This shield closes the rear of a servo motor's housing and carries the shaft's rear bearing, 40 mm across and 12 wide, which lies from 9 mm ahead of the housing's end face to 3 mm behind it, takes 215 N radially and must slide as the shaft grows, pushed forward by a wave washer that needs 2 mm. The housing has a 93 mm bore and M4 threads at (-28, 45) mm and quarter turns from there, seen from behind; wiring fills the space between radii 25 and 45 mm to within 9 mm of its end, and 13 mm screw heads pass at (±40.7, ±40.7). Behind, 9 mm from the housing, an encoder plate needs a flat face, a 30 mm centring seat, M3 threads at radius 28 (90° and 270°) and 43.5 (30°, 150°, 270°), and a 14 mm shaft passage; the joint must keep out water jets, and the yearly need is 20,000.

A hub, ribs and screw bosses on a thin web suit die casting at 20,000 a year, in A380. The spigot, bearing seat and both joint faces are then turned.

The spigot is 92.97 mm, 5.5 long. Its groove, 90.6 mm at the root, squeezes a 1.5 mm O-ring to 1.2. The bearing seat is 40.01 mm, so the outer ring can slide, and its floor lies 2 mm behind the bearing for the washer. A 14.6 mm throat leaves 0.3 mm round the shaft.

The hub, 24 mm in radius, reaches 9.5 mm forward inside the wiring. Round it the web is only 3.5 mm thick, stiffened by six ribs. Bosses under the M3 threads keep those holes blind, so they make no leak path. Pockets core out the lobes beside the corners. The M4 heads sit in notches 5 mm deep, open toward the corner.

The model, in CadQuery:

```python
"""Rear shield."""

import math
import cadquery as cq

DRAFT = 1
CORE_DRAFT = 2
ROOT_R = 0.6
STOCK = 0.5
LEAD_IN = 0.5
FRAME = 100
REAR_THICK = 9
RECESS_AT = 33
RECESS_R = 7.5
RECESS_EDGE_R = 4
TIE_AT = (28, 45)
TIE_HOLE = 4.5
NOTCH_WIDTH = 10
REAR_NOTCH_DEPTH = 5
SPIGOT_D = 92.97
SPIGOT_LENGTH = 5.5
SPIGOT_GROOVE_D = 90.6
SPIGOT_GROOVE = (1.5, 3.6)
SHIELD_ROOM_R = 44
RIB_THICK = 3
REAR_BEARING = (17, 40, 12, 24.4)  # 6203
REAR_SEAT_FLOOR = 5
REAR_HUB_END = -9.5
REAR_HUB_R = 24
REAR_WEB_Z = 5.5
REAR_STOCK = 0.3
REAR_THROAT_D = 14.6
PLATE_SEAT = (30, 1.2)
PLATE_SCREW_R = 28
COVER_SCREW_R = 43.5


def polar(radius, angle):
    return radius * math.cos(math.radians(angle)), radius * math.sin(math.radians(angle))


def turned(point, angle):
    return polar(math.hypot(*point), math.degrees(math.atan2(point[1], point[0])) + angle)


def lean(depth, angle=DRAFT):
    return depth * math.tan(math.radians(angle))


TIES = [turned(TIE_AT, 90 * k) for k in range(4)]
REAR_TIES = [(-x, y) for x, y in TIES]
COVER_SCREWS = [polar(COVER_SCREW_R, 30 + 120 * k) for k in range(3)]
PLATE_SCREWS = [(0, PLATE_SCREW_R), (0, -PLATE_SCREW_R)]
TAP_DRILL = {2: 1.6, 2.5: 2.05, 3: 2.5, 4: 3.3, 6: 5}


def outline(points):
    """A closed outline through (x, y), or (x, y, radius) where the corner is round."""
    face = cq.Face.makeFromWires(cq.Wire.makePolygon([cq.Vector(*p[:2]) for p in points], close=True))
    for radius in sorted({p[2] for p in points if len(p) == 3}):
        corners = [cq.Vector(*p[:2]) for p in points if p[2:] == (radius,)]
        face = face.fillet2D(radius, [v for v in face.Vertices() if any((v.Center() - c).Length < 1e-6 for c in corners)])
    return face


def revolved(points):
    """A solid of revolution about Z, from half its section through (radius, z)."""
    section = outline(points).moved(cq.Location((0, 0, 0), (1, 0, 0), 90))
    return cq.Workplane("XZ").newObject([section]).revolve(360, (0, 0, 0), (0, 1, 0))


def extruded(faces, z, amount, taper):
    """Outlines raised from z."""
    return cq.Workplane("XY").newObject(faces).extrude(amount, taper=taper).translate((0, 0, z))


def four_times(face):
    return [face.moved(cq.Location((0, 0, 0), (0, 0, 1), 90 * k)) for k in range(4)]


def drill_depth(d, depth):
    """A blind thread is drilled three pitches deeper than it is tapped."""
    return depth + 3 * (d - TAP_DRILL[d])


def tapped_hole(d, depth):
    """A blind tapped hole, from z = 0 downward, ending in the drill's point."""
    core, floor = TAP_DRILL[d] / 2, -drill_depth(d, depth)
    return revolved([(0, 0), (d / 2, 0), (d / 2, -depth), (core, -depth), (core, floor), (0, floor - lean(core, 20))])


def frame_points():
    """The body's section: a square with recessed corners."""
    half, points = FRAME / 2, []
    for side in range(4):
        quarter = [(RECESS_AT, RECESS_AT, RECESS_R), (RECESS_AT, half, RECESS_EDGE_R), (-RECESS_AT, half, RECESS_EDGE_R)]
        points += [(*turned(p[:2], 90 * side), p[2]) for p in quarter]
    return points


def notches(hand=1):
    """Room for the heads of the four tie screws."""
    x, y, r = *TIE_AT, NOTCH_WIDTH / 2
    far = FRAME / 2 + r
    corners = [(x - r, far), (x - r, y - r, r - 0.1), (far, y - r), (far, far)]
    return four_times(outline([(hand * p[0], *p[1:]) for p in corners]))


def lobe_pockets(hand=1):
    """They core out the lobes beside the corners, and lie under the housing's end"""
    side, end = FRAME / 2 - 2.2, RECESS_AT - 2.2
    return [
        *four_times(outline([(-hand * end, side, 1.6), (-hand * end, 36.9, 1.3), (-hand * 22, 42.7, 10), (-hand * 11.5, side, 1.3)])),
        *four_times(outline([(hand * 21, side, 1.3), (hand * 21, 42.7, 1.3), (hand * 10, side, 1.3)])),
    ]


def spigot_points(z):
    """A shield's spigot from its tip to the face at z, with lead-in and O-ring groove."""
    r, tip = SPIGOT_D / 2, z - SPIGOT_LENGTH
    near, far = (z - depth for depth in SPIGOT_GROOVE)
    return [(r - LEAD_IN, tip), (r, tip + 0.8), (r, far), (SPIGOT_GROOVE_D / 2, far), (SPIGOT_GROOVE_D / 2, near), (r, near), (r, z)]


REAR_SEAT_R = REAR_BEARING[1] / 2 + 0.005  # H7: the outer ring floats
REAR_BORE = [(REAR_SEAT_R + LEAD_IN, REAR_HUB_END), (REAR_SEAT_R, REAR_HUB_END + LEAD_IN), (REAR_SEAT_R, REAR_SEAT_FLOOR), (REAR_THROAT_D / 2, REAR_SEAT_FLOOR),
             (REAR_THROAT_D / 2, REAR_THICK - PLATE_SEAT[1]), (PLATE_SEAT[0] / 2, REAR_THICK - PLATE_SEAT[1]), (PLATE_SEAT[0] / 2, REAR_THICK - 0.3), (PLATE_SEAT[0] / 2 + 0.3, REAR_THICK)]
PLATE_TAP_DEPTH = 6
COVER_TAP_DEPTH = 5.5


def is_rib_root(edge):
    """Where a rib meets web, hub or rim; the long edges of its free end stay sharp."""
    c = edge.Center()
    off_rib = math.degrees(math.atan2(c.y, c.x)) % 60 - 30
    free_end = abs(c.z) < 0.01 and edge.Length() > 2 * RIB_THICK
    return REAR_HUB_R < math.hypot(c.x, c.y) < SHIELD_ROOM_R and -0.01 < c.z < REAR_WEB_Z + 0.01 and abs(off_rib) < 6 and not free_end


def rear_shield_casting():
    """Parted at the face for the housing."""
    tip, hub_end, back = -SPIGOT_LENGTH - STOCK, REAR_HUB_END - STOCK, REAR_THICK + REAR_STOCK
    spigot, seat, throat, depth = SPIGOT_D / 2 + STOCK, REAR_SEAT_R - STOCK, REAR_THROAT_D / 2 - STOCK, REAR_WEB_Z - hub_end
    casting = (
        extruded([outline(frame_points())], -STOCK, back + STOCK, DRAFT)
        .union(revolved([(0, 0), (spigot, 0), (spigot - 0.2, tip), (SHIELD_ROOM_R, tip), (SHIELD_ROOM_R, hub_end), (0, hub_end)]))
        .cut(extruded(notches(hand=-1), REAR_THICK - REAR_NOTCH_DEPTH, REAR_NOTCH_DEPTH + 1, -CORE_DRAFT))
        .cut(extruded(lobe_pockets(hand=-1), -STOCK, REAR_THICK - 3, CORE_DRAFT))
    )
    # Hollow round the bearing hub, and the cored seat
    casting = casting.cut(revolved([
        (0, back), (throat - 0.2, back), (throat + 0.1, REAR_SEAT_FLOOR - STOCK), (seat - 0.3, REAR_SEAT_FLOOR - STOCK), (seat + 0.2, hub_end), (REAR_HUB_R, hub_end),
        (REAR_HUB_R + lean(depth, CORE_DRAFT), REAR_WEB_Z, 1.5), (SHIELD_ROOM_R - lean(depth), REAR_WEB_Z, 1.5), (SHIELD_ROOM_R, tip), (spigot, tip), (spigot, hub_end - 1), (0, hub_end - 1),
    ]))
    # Six ribs, and bosses for the screws of plate and cover
    length, width, height = SHIELD_ROOM_R - REAR_HUB_R + 2, RIB_THICK + 0.5, REAR_WEB_Z + 1
    narrowing = 2 * lean(height, CORE_DRAFT)
    rib = (
        cq.Workplane("XY", origin=(0, 0, height))
        .rect(length, width)
        .workplane(offset=-height)
        .rect(length - narrowing, width - narrowing)
        .loft()
        .val()
    )
    ribs = (
        cq.Workplane("XY")
        .polarArray((REAR_HUB_R + SHIELD_ROOM_R) / 2, 30, 360, 6)
        .eachpoint(lambda place: rib.moved(place))
    )
    bosses = (
        cq.Workplane("XY", origin=(0, 0, REAR_WEB_Z + 1))
        .pushPoints(PLATE_SCREWS + COVER_SCREWS)
        .circle(7.4 / 2)
        .extrude(-REAR_WEB_Z - 0.5, taper=CORE_DRAFT)
    )
    return casting.union(ribs).edges().filter(is_rib_root).fillet(ROOT_R).union(bosses)


far, clear = FRAME, REAR_HUB_END - 2
shield = (
    rear_shield_casting()
    # Spigot, and the face for the housing
    .cut(revolved([(SHIELD_ROOM_R - 2, -SPIGOT_LENGTH), *spigot_points(0), (far, 0), (far, clear), (SHIELD_ROOM_R - 2, clear)]))
    # Bearing seat, narrow throat, seat and face for the plate
    .cut(revolved([(0, clear), (REAR_HUB_R + 2, clear), (REAR_HUB_R + 2, REAR_HUB_END), *REAR_BORE, (far, REAR_THICK), (far, REAR_THICK + 2), (0, REAR_THICK + 2)]))
    .cut(cq.Workplane("XY").pushPoints(REAR_TIES).circle(TIE_HOLE / 2).extrude(REAR_THICK))
)
for x, y in PLATE_SCREWS:
    shield = shield.cut(tapped_hole(3, PLATE_TAP_DEPTH).translate((x, y, REAR_THICK)))
for x, y in COVER_SCREWS:
    shield = shield.cut(tapped_hole(3, COVER_TAP_DEPTH).translate((x, y, REAR_THICK)))

result = shield
```
